Behind the cold chamber of our microtome cabinet run a crank with balance weights and a toothed belt, next to a mains power supply. The crank unit goes in from the rear, so that opening needs a cover that service staff can remove and nobody can reach past.

All heights are from the ground, widths from the centre line. Two steel posts stand at the sides, from 298 to 348 mm and up to 1,045 mm high, with 5 mm round edges and 4 mm walls that can be tapped. The side walls' inner faces are at 348 mm. The panel below ends at 689.5 mm. A steel strip 4 mm thick and 460 mm wide lies behind that joint, from 668 to 712 mm. The hood's rear edge is at about 1,055 mm.

No air needs to pass, and nothing is mounted on the outside. As a loose metal part beside the mains, the cover needs its own earth wire. This comes from a 6.3 x 0.8 mm tab on the inside of the right wall (seen from the front), 900 mm up. The cover is wiped with 70% ethanol. Plan for 200 a year.

Since nothing passes through it, the cover can be one flat sheet: 2 mm DC01 steel, laser cut and powder coated. It is 684 mm wide and 360.5 mm high.

Powder coat insulates, so the screws can't be trusted to earth the cover. Before coating, a 6.3 x 0.8 mm earth tab, which the program doesn't draw, must be welded to the inner face, 900 mm up and 250 mm from the centre line on the right wall's side. Its blade is masked from the powder, and the earth wire is pushed on before the cover is screwed down.

The gaps are what keep hands from the crank and the mains. The lower edge is at 690.5 mm, 1 mm above the next panel. The upper edge is at 1,051 mm, 6 mm higher than the posts, which leaves only about 4 mm under the hood. At each side there are 6 mm to the wall, with the post closing the gap behind.

Eleven 4.5 mm holes take M4 screws. Three go into each post, 160 mm apart and 330 mm from the centre line. The other five run along the lower edge at 110 mm spacing and go into the joint strip. Without them that edge would be free for 660 mm between the posts' screws, and could be pulled away from the joint.

The part in OpenSCAD (millimetres):

```openscad
// Upper rear panel.

$fn = 96;

eps = 0.01;

CLEAR_4 = 4.5;  // clearance hole for an M4 screw

SHEET = 2;
REAR_SEAM = 690;
POST_TOP = 1045;
REAR_HALF = 342;

// Screw places in the panel, as [x, z]
STRIP_SCREWS = [for (k = [-2:2]) [110 * k, REAR_SEAM + 12]];
UPPER_SCREWS = [for (x = [-330, 330], k = [0:2]) [x, REAR_SEAM + 12 + 160 * k]];


module block(xs, ys, zs) {
    translate([xs[0], ys[0], zs[0]])
        cube([xs[1] - xs[0], ys[1] - ys[0], zs[1] - zs[0]]);
}

// Holes through the sheet, from its face at y = 0 towards -y
module holes(d, depth, points) {
    for (p = points)
        translate([p[0], eps, p[1]])
            rotate([90, 0, 0])
                cylinder(d = d, h = depth + 2 * eps);
}


difference() {
    block([-REAR_HALF, REAR_HALF], [-SHEET, 0], [REAR_SEAM + 0.5, POST_TOP + 6]);
    holes(CLEAR_4, SHEET, concat(UPPER_SCREWS, STRIP_SCREWS));
}
```
